In a drone's closed nose one bracket holds three sensors, 125 g together, above an aluminium floor plate, to which it is fixed by two M4 screws from below, 22 mm either side of the centre line. Measured up from the floor and back from those screws, an obstacle radar, 56 mm high and 70 mm wide with M3 holes 50 mm apart, is centred at 43 mm and a pilot camera, 22 by 24 mm with M3 holes 16 mm apart, at 91 mm, both with their backs 14 mm behind the screws, and a satellite antenna with an M4 stud stands upright at 111 mm height, 54 mm back. Leads reach radar and camera from behind, a flight controller fills the space from 20 mm behind the screws, up to 48 mm high, the two-bladed rotors shake everything at about 48 Hz, once a turn, and at 96 Hz, once a blade, and 120 are needed a year.

Two sensors look forward and one looks up, so a strip with two bends gives all the seats in one piece. I cut it from 3 mm 5052-H32, which bends at a 4.5 mm inside radius without cracking.

The strip is 70 mm wide, as wide as the radar. A foot points forward under the radar's face and takes two clinch nuts in 5.4 mm holes, so the screws can be driven from below with the nose's inside out of reach. The upright rises to 111 mm above the floor and carries radar and camera on 3.4 mm holes, the radar's two countersunk from behind. The top bends back over the flight controller and takes the antenna's stud in a 4.5 mm hole.

Two 9 mm holes in the upright, one behind each sensor, let the leads through. The rotors set the sheet's thickness. At 2 mm the upright, a 110 mm cantilever with 70 × 2³ / 12 = 47 mm⁴, has a stiffness of 3 × 70,000 × 47 / 110³ = 7.4 N/mm at the top, where sensors and sheet count as about 0.11 kg, so it sways at about 41 Hz, too near the rotors' 48 Hz.

At 3 mm, with 1.5³ = 3.4 times the stiffness on about 0.13 kg, it sways at about 70 Hz, between the rotors' 48 and 96 Hz; 4 mm sheet would come to about 100 Hz, too near the 96 Hz. The flight controller begins 3 mm behind the upright, so the radar's screws are countersunk and their heads lie flush. The mast's own frequency with the sensors on is still to be tested against the rotors' 48 and 96 Hz.

CAD program (FreeCAD, mm):

```python
"""Sensor mast."""

import FreeCAD as App
import Part
from FreeCAD import Vector
import math

CLEAR = {2.5: 2.9, 3: 3.4, 4: 4.5, 5: 5.5, 6: 6.6}
SINK_D = {3: 6.72, 5: 11.2}  # heads of ISO 10642
ARM_H = 46
FLOOR_TOP = -ARM_H / 2
EYE_Z = 68
MAST_X, MAST_TOP, MAST_FOOT, MAST_BACK, MAST_W, MAST_T, MAST_BEND = 267, 88, 294, 210, 70, 3, 4.5
MAST_SCREWS, RADAR_Z, RADAR_SCREWS, EYE_SCREWS, MAST_WAY, RTK_X = (284, 22), 20, 50, 16, 9, 230
RADAR_WAY_Z = 38


def both_sides(points):
    return [(x, side * y) for x, y in points for side in (1, -1)]


def bore(diameter, depth, origin, normal):
    """A flat-bottomed hole below the origin, against the normal."""
    return Part.makeCylinder(diameter / 2, depth, origin, -normal)


MAST_FRONT, CLINCH_HOLE = MAST_X + MAST_T, 5.4
MAST_FACE_HOLES = [(CLEAR[3], both_sides([(RADAR_Z, RADAR_SCREWS / 2), (EYE_Z, EYE_SCREWS / 2)])), (MAST_WAY, [(RADAR_WAY_Z, 0), (EYE_Z, 0)])]


def mast_profile():
    """The bent sheet seen from the side, at y = -MAST_W / 2."""
    outer = MAST_BEND + MAST_T
    low_x, low_z = MAST_X + outer, FLOOR_TOP + outer
    high_x, high_z = MAST_FRONT - outer, MAST_TOP - outer

    def point(x, z):
        return Vector(x, -MAST_W / 2, z)

    def line(start, end):
        return Part.LineSegment(point(*start), point(*end)).toShape()

    def bend(x, z, radius, start, end):
        """An arc about (x, z), from the start angle to the end angle."""
        angles = [math.radians(a) for a in (start, (start + end) / 2, end)]
        return Part.Arc(*[point(x + radius * math.cos(a), z + radius * math.sin(a)) for a in angles]).toShape()

    edges = [
        line((MAST_FOOT, FLOOR_TOP), (low_x, FLOOR_TOP)),
        bend(low_x, low_z, outer, 270, 180),
        line((MAST_X, low_z), (MAST_X, high_z)),
        bend(high_x, high_z, MAST_BEND, 0, 90),
        line((high_x, MAST_TOP - MAST_T), (MAST_BACK, MAST_TOP - MAST_T)),
        line((MAST_BACK, MAST_TOP - MAST_T), (MAST_BACK, MAST_TOP)),
        line((MAST_BACK, MAST_TOP), (high_x, MAST_TOP)),
        bend(high_x, high_z, outer, 90, 0),
        line((MAST_FRONT, high_z), (MAST_FRONT, low_z)),
        bend(low_x, low_z, MAST_BEND, 180, 270),
        line((low_x, FLOOR_TOP + MAST_T), (MAST_FOOT, FLOOR_TOP + MAST_T)),
        line((MAST_FOOT, FLOOR_TOP + MAST_T), (MAST_FOOT, FLOOR_TOP)),
    ]
    return Part.Face(Part.Wire(edges))


def make_sensor_mast():
    """Carries radar, camera and satellite antenna. x points to the nose; the floor is z = -23, and the foot's screws stand at x = 284."""
    mast = mast_profile().extrude(Vector(0, MAST_W, 0))
    up, forward = Vector(0, 0, 1), Vector(1, 0, 0)
    cuts = [bore(CLINCH_HOLE, MAST_T, Vector(x, y, FLOOR_TOP + MAST_T), up) for x, y in both_sides([MAST_SCREWS])]
    cuts.append(bore(CLEAR[4], MAST_T, Vector(RTK_X, 0, MAST_TOP), up))
    for diameter, spots in MAST_FACE_HOLES:
        for z, y in spots:
            cuts.append(bore(diameter, MAST_T, Vector(MAST_FRONT, y, z), forward))
    # The radar's screws lie flush, close in front of the flight controller
    for z, y in both_sides([(RADAR_Z, RADAR_SCREWS / 2)]):
        cuts.append(Part.makeCone(SINK_D[3] / 2, 0, SINK_D[3] / 2, Vector(MAST_X, y, z), forward))
    for tool in cuts:
        mast = mast.cut(tool)
    return mast.removeSplitter()


result = make_sensor_mast()
Part.show(result)
```
